- Job: clamp a fixed wheel axle up into the slot of a suspension arm, and keep it from turning.
- Datum: axle centre.
- Axle: lower flat 8 mm below centre, 12 mm wide, gripped over 30 mm of its length.
- Arm: underside 7.7 mm below centre, 30 mm wide, with M6 threads 18 mm either side of the axle.
- Screws pull with about 6 kN each.
- The hub motor's reaction on the axle peaks at 50 N m. A full bump lifts the axle with 1.76 kN, 45 mm outside the arm's face.
- The axle runs 100 mm above the road; keep everything at least 60 mm clear of it.
- Wet, salted and hit by stones.
- 800 a year.

Full bump tilts the axle with 1.76 kN × 45 mm = 79 N m about the arm's outer edge; the screws' 12 kN holds 180. At 50 N m the 12 kN of the screws shifts 4.2 mm sideways on the flat. That is inside its 6 mm half width, so the axle stays gripped.

The shape can be a plain block, 52 × 30 × 13 mm, sawn from 30 × 15 mm bright S235 flat bar, milled to 13 mm, drilled twice at 6.6 mm and zinc plated. It bears on the axle only, because the flat stands 0.3 mm below the arm.

The thickness follows from bending. Each screw pulls 12 mm outside the flat's edge: 6 kN × 12 mm = 72 N m, on a section of 30 × 13²/6 = 845 mm³. That is 85 MPa. At 8 mm it would be 225 MPa, next to the yield of 235. The underside stays 79 mm above the road.

CAD program (build123d, mm):

```python
"""Axle cap. z = 0 is its underside, 21 mm below the axle's centre; y runs along the axle."""

from build123d import *

SIDES = (-1, 1)
STANDING, HANGING = (Align.CENTER, Align.CENTER, Align.MIN), (Align.CENTER, Align.CENTER, Align.MAX)
CLEAR = {2: 2.4, 3: 3.4, 4: 4.5, 5: 5.5, 6: 6.6, 8: 9}  # ISO 273 medium


def drill(places, diameter, depth):
    """Holes that run down each place's z axis."""
    with Locations(*places):
        Cylinder(diameter / 2, depth, align=HANGING, mode=Mode.SUBTRACT)


TYRE_D = 200
AXLE_FLATS = 16
ARM_W = 30
CAP_BOTTOM = 79
CLAMP_L = 52
CLAMP_SCREW = 18
CAP_T = (TYRE_D - AXLE_FLATS) / 2 - CAP_BOTTOM

with BuildPart() as cap:
    Box(CLAMP_L, ARM_W, CAP_T, align=STANDING)
    drill([(s * CLAMP_SCREW, 0, CAP_T) for s in SIDES], CLEAR[6], CAP_T)

result = cap.part
```
